The satellite receiver of our quadcopter sits on a small deck above the body, away from the power wiring. The deck rests on four posts of 5 mm diameter, tapped M3, at 40 mm across and 116 mm along, about its centre.

Propeller tips pass at about the same height, 98 mm from that centre on the diagonals, so everything must stay well inside that circle. Receivers are held by straps up to 18 mm wide, and their leads, with small plugs up to 10 mm across, go down through the middle to the boards below. The receiver weighs under 50 g. During assembly the bare frame, about 0.5 kg, lies upside down on this deck. The deck must not shield or short the receiver. Quantity: 400 a year.

Loads are small: 3 g on a 50 g receiver is 1.5 N, and the frame lying on its back puts about 5 N through the four posts. What matters is a light surface that does not conduct. I use 1.5 mm phenolic laminate, drilled and routed.

The posts set the outline. At 47 x 125 mm, with 3 mm corners, the sheet covers each 5 mm post and leaves at least 1.9 mm outside its 3.2 mm hole. The corners lie 66 mm from the centre, so the propeller tips clear them by more than 30 mm.

Four slots, 22 mm long and 3 mm wide, lie 34 mm apart across and 56 mm apart along the deck. Their straight part is 19 mm, enough for an 18 mm strap. A 12 mm hole in the middle lets the leads and their plugs through.

The part in build123d (millimetres):

```python
"""Top deck."""

from build123d import *

SHEET = 1.5
M3_CLEAR = 3.2
STRAP_W = 3
DECK_W, DECK_FILLET, DECK_PITCH = 47, 3, (40, 116)
DECK_L = 125
DECK_SLOT_PITCH, DECK_SLOT_L, DECK_PORT_D = (34, 56), 22, 12


def corners(pitch_x, pitch_y):
    """The four corners of a centred hole pattern."""
    return [(i * pitch_x / 2, j * pitch_y / 2) for i, j in ((-1, -1), (1, -1), (1, 1), (-1, 1))]


DECK_POSTS = corners(*DECK_PITCH)

with BuildPart() as deck:
    with BuildSketch():
        RectangleRounded(DECK_W, DECK_L, DECK_FILLET)
        with Locations(*corners(*DECK_SLOT_PITCH)):  # strap slots and lead port for the receivers
            SlotOverall(DECK_SLOT_L, STRAP_W, rotation=90, mode=Mode.SUBTRACT)
        Circle(DECK_PORT_D / 2, mode=Mode.SUBTRACT)
        with Locations(*DECK_POSTS):
            Circle(M3_CLEAR / 2, mode=Mode.SUBTRACT)
    extrude(amount=SHEET)

result = deck.part
```
